When the cabinet is craned in, it hangs from this roof, which joins the side walls. Measure from the top face's middle: x forward, y right.

The walls, 3 mm steel, have inner faces at y ±454 and notches 16.4 wide at x ±119. Their edges turn inward at x ±209.5 and leave 824 open in front, 844 behind. Channels 56 wide and 30 deep lie under the roof along y ±380, with M12 lifting eyes at x ±140; two eyes share 250 kg.

A cable entry plate sits at x 0, y 270 on M5 screws 250 × 100 apart; its glands' nuts take 200 × 31. The back, 77 kg with the plate it carries, hangs on two M6 studs at y ±185, 22 below the top. The door's stay pulls with 590 N on two M6 screws in the front, y −79 and −41, 21 below. Indoors, 150 a year.

Each loaded eye pulls upward with 250 × 9.81 / 2 = 1,226 N. The channels carry that to the roof's front and rear flanges; the nearer one gets 1,226 × 348 / 416 = 1,026 N. The channels lie only 74 mm from the walls, so a flange sees at most 1,026 × 0.074 = 76 N·m. Its 45 × 3 section has 1,013 mm³, which gives 75 MPa. S235 takes that.

So the roof is a 3 mm laser-cut sheet with two flanges folded down. They fill the openings between the walls' edges to 0.5 mm at each end, and also give the back's studs and the stay's screws an upright face. Tabs 16 wide locate the roof in the walls for welding.

The cable opening is 220 × 70, so the gland nuts pass with about 10 mm at each end. The eye holes are 13.5 mm for M12.

The model, in build123d:

```python
"""Roof."""

from build123d import *

WIDTH, HEIGHT, DEPTH = 914, 2413, 419
SHEET, BEND = 3, 3
WALL = WIDTH / 2 - SHEET  # inner face of a side
FLANGE, REAR_FLANGE, SEAM = 45, 35, 0.5  # widths of the walls' front and rear edges, and the gap beside them; both of the roof's flanges are FLANGE deep
BACK_SCREW_LINE = 22
BACK_SCREW_PITCH = 370
BACK_STUD = (6, 16)
TAB = 16
ROOF_TABS = 238
ANCHORS = (280, 760)
ENTRY, ENTRY_AT, ENTRY_SCREWS = (220, 70), (0, 270), (250, 100)  # cable entry in the roof
STAY_Z = 2392
STAY_SCREWS = 38
STAY_ROOF_Y = -60
CLEAR = {3: 3.4, 4: 4.5, 5: 5.5, 6: 6.6, 8: 9, 12: 13.5}


def pair(centres, spacing):
    """Two places side by side about each centre."""
    return [(u + side * spacing / 2, v) for u, v in centres for side in (-1, 1)]


def corners(size, centre=(0, 0)):
    return [(centre[0] + i * size[0] / 2, centre[1] + j * size[1] / 2) for i in (-1, 1) for j in (-1, 1)]


def bent(points, thickness, radius):
    """Section of a bent strip: its middle line runs through points, radius is the inner one."""
    with BuildSketch() as section:
        with BuildLine():
            FilletPolyline(*points, radius=radius + thickness / 2)
        trace(line_width=thickness)
    return section.sketch


def tray(tabs, way, back_hole):
    """Floor (way 1) or roof (way -1): outer face z = 0, a flange between the posts at front and rear."""
    edge, relief = DEPTH / 2 - SHEET / 2, SHEET + BEND + 2
    spans = {1: WIDTH / 2 - FLANGE - SEAM, -1: WIDTH / 2 - REAR_FLANGE - SEAM}
    with BuildPart() as sheet:
        with BuildSketch():
            RectangleRounded(DEPTH - 2 * SHEET - SEAM, 2 * WALL, BEND + 1)
            for end, span in spans.items():
                with Locations((end * DEPTH / 2, 0)):
                    Rectangle(2 * relief, 2 * (span + SHEET), mode=Mode.SUBTRACT)
            with GridLocations(tabs, 2 * WALL, 2, 2):
                Rectangle(TAB, 2 * SHEET)
        extrude(amount=way * SHEET)
        for end, span in spans.items():
            section = bent([(end * edge, way * FLANGE), (end * edge, way * SHEET / 2), (0, way * SHEET / 2)], SHEET, BEND)
            extrude(Plane.XZ * section, span, both=True)
        with BuildSketch(Plane.YZ.offset(-DEPTH / 2)):
            with Locations(*pair([(0, way * BACK_SCREW_LINE)], BACK_SCREW_PITCH)):
                Circle(back_hole / 2)
        extrude(amount=SHEET, mode=Mode.SUBTRACT)
    return sheet.part


with BuildPart() as roof:
    add(tray(ROOF_TABS, -1, BACK_STUD[0]))
    with BuildSketch():
        with Locations(*corners(ANCHORS)):
            Circle(CLEAR[12] / 2)
        with Locations(ENTRY_AT):
            RectangleRounded(*ENTRY, 6)
        with Locations(*corners(ENTRY_SCREWS, ENTRY_AT)):
            Circle(CLEAR[5] / 2)
    extrude(amount=-SHEET, mode=Mode.SUBTRACT)
    with BuildSketch(Plane.YZ.offset(DEPTH / 2)):
        with Locations(*pair([(STAY_ROOF_Y, STAY_Z - HEIGHT)], STAY_SCREWS)):
            Circle(CLEAR[6] / 2)
    extrude(amount=-SHEET, mode=Mode.SUBTRACT)

result = roof.part
```
